This part closes the rear bearings of the right-hand ball screw in a plate shear's back gauge. Take the screw's axis and the bearing block's rear face as datum. Two bearings, 47 mm across, stand 0.04 mm proud of that face, and their outer rings must be nipped. A lock nut, 32 mm across, turns with the screw and reaches 7 mm out. The sheet can push the screw rearward with 4.2 kN. Your part also carries an encoder, whose 58 mm case sits flat on it and has two M3 holes, 35 mm above and below the axis. A belt guard stands on two M6 studs, 75 mm to the right and 14 mm above and below. The block can be tapped. Stay between 45 mm left and 115 mm right, and under 50 mm above. Sixty a year are needed.

One flat plate does three jobs: it nips the bearings, seats the encoder and carries the guard. It is laser cut from 10 mm S235, then drilled, countersunk and tapped on the mill: the M3 threads' 2.5 mm core holes are too small for the laser in plate this thick. The central hole is 40 mm, which leaves a ring 3.5 mm wide on the 47 mm bearings and 4 mm around the lock nut. The nut reaches 7 mm out, so it stays within the plate's thickness and below the encoder. Four M6 screws at 23 mm each way hold the plate; the sheet's push gives each 4,200 / 4 = 1,050 N, or 52 MPa. They lie 32.5 mm from the axis, partly under the encoder's case, so their heads have to be countersunk. To the right the plate runs on to 103 mm, to give the guard's two M6 threads their place. The encoder's two M3 threads go right through, as do the guard's.

The part in FreeCAD (millimetres):

```python
"""Bearing cover."""

import math
import FreeCAD as App
import Part
from FreeCAD import Vector

Y = Vector(0, 1, 0)
SIDES = (-1, 1)  # left, right


def ring(count, circle, start=0):
    """Evenly spaced places on a pitch circle."""
    turns = [math.radians(start + 360 * k / count) for k in range(count)]
    return [(circle / 2 * math.cos(t), circle / 2 * math.sin(t)) for t in turns]


def corners(a, b):
    """The four places at plus and minus a and b from a centre."""
    return [(i * a, j * b) for i in SIDES for j in SIDES]


BLOCK_LOW = -45
COVER_T = 10
COVER_BORE = 40
COVER_SCREWS = corners(23, 23)
ENCODER_SCREWS = ring(2, 70, 90)
PLATE_END = -37
COVER_L = 140
SPACER_PLACES = [(75, z) for z in (-14, 14)]
CLEAR = {3: 3.4, 4: 4.5, 5: 5.5, 6: 6.6, 8: 9, 10: 11, 12: 13.5, 16: 17.5, 20: 22}


def drill(places, way, diameter, depth):
    return [Part.makeCylinder(diameter / 2, depth, at, way) for at in places]


def countersink(places, way, size, depth):
    """For ISO 10642 heads, flush."""
    heads = [Part.makeCone(1.12 * size, size / 2, 0.62 * size, at, way) for at in places]
    return drill(places, way, CLEAR[size], depth) + heads


def on_front(y, places):
    return [Vector(x, y, z) for x, z in places]


cover = Part.makeBox(COVER_L, COVER_T, -2 * BLOCK_LOW, Vector(PLATE_END, 0, BLOCK_LOW))
cover = cover.makeFillet(5, [e for e in cover.Edges if abs(e.Length - COVER_T) < 1e-6])

holes = drill([Vector(0, 0, 0)], Y, COVER_BORE, COVER_T)
holes += countersink(on_front(COVER_T, COVER_SCREWS), -Y, 6, COVER_T)
# Tapped holes, plain at the thread's diameter
holes += drill(on_front(0, SPACER_PLACES), Y, 6, COVER_T)
holes += drill(on_front(0, ENCODER_SCREWS), Y, 3, COVER_T)

for hole in holes:
    cover = cover.cut(hole)

result = cover
Part.show(result)
```
